- Centre section of a micro servo's case, z 5.4 to 17. Datum: centre of the servo's base, y toward the lead, z up. Frame cut-out 23.2 x 12.6 mm.
- Motor from below, axis y -6.05, front face z 15.4: 12 long, 10 across x, flats 8 apart across y, front boss 3.6 x 0.7.
- Fixed 1 mm gear pin: y -0.45, foot z 12.5. Turning 1 mm axle: y 5.25, foot z 13.2. Each pushes sideways with up to 20 N.
- First gear, 9.7 across, rests on the pin line at z 16.6. Second gear rests round the axle at z 17.8, in its 3.9 mm recess.
- Cover below: inner rebate 0.55 wide, 0.7 deep. Top case above: inside 9.8 x 20.3.
- Four 1 mm screws pass at x ±4.7, y ±9.95; three 1.2 mm wires leave at the lower rim.
- 200,000 a year, 0 to 55 °C.

Three shaft lines meet here, so their spacing rules the piece. I put all the seats in one deck, 1.1 mm thick, formed from one mould half. The piece is ABS, injection moulded and cored from below.

The deck's top lies at z 16.5, half a millimetre under the rim, so the first gear can sit that low. The pin is pressed 4 mm deep between three flats that crush by 0.01 mm each, which spares the boss from stretching. The axle turns in a closed bush with 0.04 mm of play and 0.3 mm of grease room beneath.

A cross wall 6 mm high and two ribs stand 0.05 mm off the motor's flats and keep it from turning. The second gear's seat is a horseshoe, cut back so that the first gear's wheel passes it by 0.2 mm.

Tongues 0.5 mm thick enter the cover, and two tapered lips locate the top case. The motor pocket's 10.24 mm outline runs down through the long tongues to their tips at z 4.85. Plain tongues would stand 10 mm apart, which leaves the 10 mm motor no play, and would overhang its pocket by 0.12 mm a side, so the core couldn't draw freely. The cut leaves them 0.38 mm thick at the root there, and 0.18 mm at the chamfered tip. The screw holes widen toward both ends, because their core pins meet half way.

CAD program (build123d, mm):

```python
"""Middle case."""

from collections import namedtuple
from math import radians, sqrt, tan
from build123d import *

CASE_W, CASE_L, CASE_CORNER = 12.2, 22.7, 0.65
LOWER_SEAM = 5.4
UPPER_SEAM = 17
WALL = 1.1
DRAFT = 0.5
SEAM_EDGE = 0.1
INNER_EDGE, POST_BLEND = 0.3, 0.5
LEAD_IN, SMALL_LEAD_IN, BORE_LEAD_IN = 0.3, 0.15, 0.1
SEAT_PLAY = 0.05  # a side, where one piece is located in another
LAP_W, LAP_H, LAP_GAP, LAP_LEAD_IN = 0.55, 0.7, 0.15, 0.2  # tongue in the lower seam
LIP_H, LIP_TAPER = 0.4, 15  # lips on the deck that locate the top case
WHEEL_ROOM_D = 10.1
DECK, DECK_L, DECK_CORNER = 16.5, 18, 2  # the deck lies sunk below the upper seam
TOP_W = CASE_W - 2 * (UPPER_SEAM - LOWER_SEAM) * tan(radians(DRAFT))
TOP_L = TOP_W + CASE_L - CASE_W
DECK_UNDER = DECK - WALL
SCREW_PITCH_X = 9.4
SCREW_PITCH_Y = 19.9
POST_D = 2.9
SCREW_CLEAR = 1.1
SCREWS = [(sx * SCREW_PITCH_X / 2, sy * SCREW_PITCH_Y / 2) for sx in (-1, 1) for sy in (-1, 1)]
OUTPUT_Y = CASE_L / 2 - CASE_W / 2
PIN_DISTANCE = 5.7
MOTOR_DISTANCE = 5.6
PIN_Y = OUTPUT_Y - PIN_DISTANCE
MOTOR_Y = PIN_Y - MOTOR_DISTANCE
ROOT_ROUND, FULL_ROUND = 0.15, 0.35
Stage = namedtuple("Stage", "pinion wheel module width shift pinion_addendum wheel_addendum wheel_round")
# Gear stages from the motor out. Behind each: its contact ratio as drawn and with all play taken up,
# and the bending stress in its roots with the motor at its current limit
STAGES = [
    Stage(9, 47, 0.2, 0.8, 0.35, 0.9, 1.15, ROOT_ROUND),  # 1.38, 1.21; 11 MPa
    Stage(10, 47, 0.2, 0.8, 0.35, 0.9, 1.1, ROOT_ROUND),  # 1.35, 1.19; 45 MPa
    Stage(7, 23, 0.38, 1.7, 0.35, 0.88, 1, FULL_ROUND),  # 1.20, 1.11; 43 MPa
    Stage(7, 23, 0.38, 4.6, 0.35, 0.88, 1, FULL_ROUND),  # 1.20, 1.07; 47 MPa
]
GEAR_SEAT_D = 2.6
GEAR_SEAT_H = 0.1
WHEEL_GAP = 0.25
GEAR_FEET = [DECK + GEAR_SEAT_H + sum(stage.width + WHEEL_GAP for stage in STAGES[:k]) for k in range(4)]  # the wheels' undersides
RUNNING_PLAY = 0.04
CRUSH_FLATS, CRUSH = 3, 0.01
PIN_D = 1
PIN_L = 14
PIN_FOOT = 12.5
PIN_BOSS_D = 3
AXLE_D, AXLE_L, AXLE_FOOT, AXLE_BUSH_D, GREASE_ROOM = 1, 12, 13.2, 3.2, 0.3
HORSESHOE_D, HORSESHOE_BORE, HORSESHOE_FLAT, PILOT_H = 3.6, 1.7, 0.7, 0.15  # horseshoe under the second gear
MOTOR_D = 10
MOTOR_FLATS = 8
MOTOR_BOSS_D = 3.6
MOTOR_PLAY, CROSS_WALL_H, RIB_W, RIB_PITCH = 0.12, 6, 0.9, 3
NOTCH_W = 3.7
UP = (Align.CENTER, Align.CENTER, Align.MIN)
DOWN = (Align.CENTER, Align.CENTER, Align.MAX)


def level(z):
    return Plane.XY.offset(z)


def under(z):
    """The plane at height z that faces down."""
    return Plane((0, 0, z), x_dir=(-1, 0, 0), z_dir=(0, 0, -1))


def at_height(part, z):
    return part.edges().filter_by(lambda e: all(abs(e.position_at(t).Z - z) < 1e-4 for t in (0, 0.3, 1)))


def rims(part, z, d):
    """The round edges of diameter d at height z."""
    return at_height(part, z).filter_by(GeomType.CIRCLE).filter_by(lambda e: abs(2 * e.radius - d) < 1e-3)


def case_room(plane, width, length):
    """The inside of a case part, between its four screw posts."""
    with BuildSketch(plane) as room:
        Rectangle(width, length)
        with Locations(*SCREWS):
            Circle(POST_D / 2, mode=Mode.SUBTRACT)
        fillet(room.vertices(), POST_BLEND)
    return room.sketch


def motor_outline(plane, y=0.0, play=0.0):
    with BuildSketch(plane) as outline, Locations(Location((0, y), 90)):
        Circle(MOTOR_D / 2 + play)
        Rectangle(MOTOR_FLATS + 2 * play, 2 * MOTOR_D, mode=Mode.INTERSECT)
    return outline.sketch


room_w, room_l = CASE_W - 2 * WALL, CASE_L - 2 * WALL
pocket = MOTOR_FLATS / 2 + SEAT_PLAY
lip_y = TOP_L / 2 - WALL - POST_BLEND
lip_x = SCREW_PITCH_X / 2 - sqrt((POST_D / 2 + POST_BLEND) ** 2 - (SCREW_PITCH_Y / 2 - lip_y) ** 2)
with BuildPart() as case:
    with BuildSketch(level(LOWER_SEAM)):
        RectangleRounded(CASE_W, CASE_L, CASE_CORNER)
    extrude(amount=UPPER_SEAM - LOWER_SEAM, taper=DRAFT)
    chamfer(at_height(case, LOWER_SEAM) + at_height(case, UPPER_SEAM), SEAM_EDGE)
    # Tongues for the bottom cover, open for the lead and cut back for the motor, whose pocket's core draws through them
    with BuildSketch(level(LOWER_SEAM)):
        Rectangle(room_w + 2 * (LAP_W - SEAT_PLAY), SCREW_PITCH_Y - POST_D - 2 * LEAD_IN)
        Rectangle(SCREW_PITCH_X - POST_D - 2 * LEAD_IN, room_l + 2 * (LAP_W - SEAT_PLAY))
    extrude(amount=LAP_GAP - LAP_H)
    chamfer(at_height(case, LOWER_SEAM + LAP_GAP - LAP_H), LAP_LEAD_IN)
    with BuildSketch(level(LOWER_SEAM)):
        Rectangle(room_w, room_l)
        Rectangle(NOTCH_W, CASE_L, align=(Align.CENTER, Align.MIN))
    extrude(amount=-LAP_H, mode=Mode.SUBTRACT)
    extrude(motor_outline(level(LOWER_SEAM), MOTOR_Y, MOTOR_PLAY), amount=-LAP_H, mode=Mode.SUBTRACT)
    extrude(case_room(level(LOWER_SEAM), room_w, room_l), amount=DECK_UNDER - LOWER_SEAM, taper=DRAFT, mode=Mode.SUBTRACT)
    fillet(at_height(case, DECK_UNDER), INNER_EDGE)
    extrude(motor_outline(level(LOWER_SEAM), MOTOR_Y, MOTOR_PLAY), amount=DECK_UNDER - LOWER_SEAM, taper=DRAFT, mode=Mode.SUBTRACT)
    # Motor pocket: a cross wall that carries the pin's boss, and two ribs on the end wall
    with BuildSketch(under(DECK_UNDER)):
        with Locations((0, MOTOR_Y + pocket)):
            Rectangle(room_w + WALL / 2, WALL, align=(Align.CENTER, Align.MIN))
        with Locations(*[(side * RIB_PITCH / 2, MOTOR_Y - pocket) for side in (-1, 1)]):
            Rectangle(RIB_W, WALL, align=(Align.CENTER, Align.MAX))
    extrude(amount=CROSS_WALL_H, taper=DRAFT)
    with BuildSketch(under(DECK_UNDER)):
        with Locations((0, PIN_Y)):
            Circle(PIN_BOSS_D / 2)
    extrude(amount=DECK_UNDER - PIN_FOOT + WALL, taper=DRAFT)
    # Bush for the axle
    with BuildSketch(under(DECK_UNDER)):
        with Locations((0, OUTPUT_Y)):
            Circle(AXLE_BUSH_D / 2)
    extrude(amount=DECK_UNDER - AXLE_FOOT + GREASE_ROOM + WALL, taper=DRAFT)
    # Sunk deck, and lips for the top case
    with BuildSketch(under(UPPER_SEAM)):
        RectangleRounded(WHEEL_ROOM_D, DECK_L, DECK_CORNER)
    extrude(amount=UPPER_SEAM - DECK, taper=DRAFT, mode=Mode.SUBTRACT)
    with BuildSketch(level(UPPER_SEAM)):
        with Locations((0, lip_y), (0, -lip_y)):
            SlotCenterToCenter(2 * lip_x, 2 * (POST_BLEND - SEAT_PLAY))
    extrude(amount=LIP_H, taper=LIP_TAPER)
    # The second gear's thrust seat: a horseshoe that stands clear of the axle and of the first gear's wheel
    with BuildSketch(level(DECK)):
        with Locations((0, OUTPUT_Y)):
            Circle(HORSESHOE_D / 2)
            Circle(HORSESHOE_BORE / 2, mode=Mode.SUBTRACT)
            Rectangle(HORSESHOE_BORE, HORSESHOE_D, align=(Align.CENTER, Align.MAX), mode=Mode.SUBTRACT)
        with Locations((0, OUTPUT_Y - HORSESHOE_FLAT)):
            Rectangle(HORSESHOE_D, HORSESHOE_D, align=(Align.CENTER, Align.MAX), mode=Mode.SUBTRACT)
    extrude(amount=GEAR_FEET[1] + PILOT_H - DECK, taper=DRAFT)
    with Locations((0, PIN_Y, DECK)):
        Cylinder(GEAR_SEAT_D / 2, GEAR_SEAT_H, align=UP)
    # The three shaft seats
    with BuildSketch(level(PIN_FOOT)):
        with Locations((0, PIN_Y)):
            Circle((PIN_D + RUNNING_PLAY) / 2)
            RegularPolygon(PIN_D / 2 - CRUSH, CRUSH_FLATS, major_radius=False, rotation=90, mode=Mode.INTERSECT)
    extrude(amount=PIN_L, mode=Mode.SUBTRACT)
    with Locations((0, PIN_Y, GEAR_FEET[0])):
        Cone(PIN_D / 2 - BORE_LEAD_IN, PIN_D / 2 + SMALL_LEAD_IN, BORE_LEAD_IN + SMALL_LEAD_IN, align=DOWN, mode=Mode.SUBTRACT)
    with Locations((0, OUTPUT_Y, AXLE_FOOT - GREASE_ROOM)):
        Cylinder((AXLE_D + RUNNING_PLAY) / 2, AXLE_L, align=UP, mode=Mode.SUBTRACT)
    with Locations((0, MOTOR_Y, DECK_UNDER)):
        Cylinder((MOTOR_BOSS_D + RUNNING_PLAY) / 2, WALL, align=UP, mode=Mode.SUBTRACT)
    chamfer(rims(case, DECK, AXLE_D + RUNNING_PLAY) + rims(case, DECK_UNDER, MOTOR_BOSS_D + RUNNING_PLAY), SMALL_LEAD_IN)
    # Screw holes, tapered from both ends
    half = (UPPER_SEAM - LOWER_SEAM) / 2
    mouth = SCREW_CLEAR / 2 + half * tan(radians(DRAFT))
    with Locations(*[(x, y, LOWER_SEAM + half) for x, y in SCREWS]):
        Cone(SCREW_CLEAR / 2, mouth, half, align=UP, mode=Mode.SUBTRACT)
        Cone(mouth, SCREW_CLEAR / 2, half, align=DOWN, mode=Mode.SUBTRACT)

result = case.part
```
